We need the iron for a three-phase outrunner stator, 80,000 stacks a year, each 3.0 mm high. The stack is bonded on a 4.8 mm tube. Round it turn twelve magnets whose inner faces lie on an 11.36 mm circle; runout and glue need at least 0.15 mm of air there.

Nine coils of 0.22 mm enamelled wire go on in place, fed from outside, over 0.1 mm of epoxy. The motor runs at 48,000 rpm, so the field in the iron reverses at 4.8 kHz. Heat leaves only through the tube and passing air, which makes iron loss matter as much as torque. Peak torque is 4.3 mN m.

At 4.8 kHz eddy currents set the sheet: their loss grows with thickness squared, so 0.2 mm loses about a third of what 0.35 mm would. M270-35A, by name a 0.35 mm grade, stands here for the thin grade NO20. Fifteen sheets make 3.0 mm. That is 1.2 million blanks a year, clearly work for a progressive die. The strip comes with bonding varnish, so the stack needs no rivets through its narrow iron.

The outside is 11 mm, which leaves 0.18 mm of air to the magnets. The 4.86 mm bore leaves 0.03 mm round the tube for adhesive.

Nine parallel-sided teeth, 1.0 mm wide, carry the coils. A tooth's flux splits both ways in the yoke, so 0.65 mm there is enough. Shoes spread the teeth toward the magnets and keep the wire in. The 0.9 mm slot mouths let it through, and 0.18 mm corner radii spare the coating and the punch.

CAD program (CadQuery, mm):

```python
"""Stator lamination."""

import math
import cadquery as cq

STATOR_D = 11
SLOTS = 9
SHEET = 0.2
STATOR_BORE, YOKE_D, TOOTH_W, SHOE, SLOT_MOUTH, SLOT_CORNER = 4.86, 6.2, 1.0, 0.45, 0.9, 0.18


def slot_outline():
    """A winding slot about the x axis, from the yoke out through its mouth."""
    lean = math.pi / SLOTS
    side = lambda r: (r * math.cos(lean) + TOOTH_W / 2 * math.sin(lean), r * math.sin(lean) - TOOTH_W / 2 * math.cos(lean))
    shoe = STATOR_D / 2 - SHOE
    half = [side(YOKE_D / 2), side(shoe - 0.05), (shoe, SLOT_MOUTH / 2), (STATOR_D / 2 + 0.5, SLOT_MOUTH / 2)]
    return [(x, -y) for x, y in half] + half[::-1]


outline = slot_outline()
slot_sketch = cq.Sketch().polygon(outline + outline[:1]).vertices().fillet(SLOT_CORNER).reset()
slot = cq.Workplane("XY").placeSketch(slot_sketch).extrude(SHEET)

lamination = cq.Workplane("XY").circle(STATOR_D / 2).circle(STATOR_BORE / 2).extrude(SHEET)
for i in range(SLOTS):
    lamination = lamination.cut(slot.rotate((0, 0, 0), (0, 0, 1), (i + 0.5) * 360 / SLOTS))

result = lamination
```
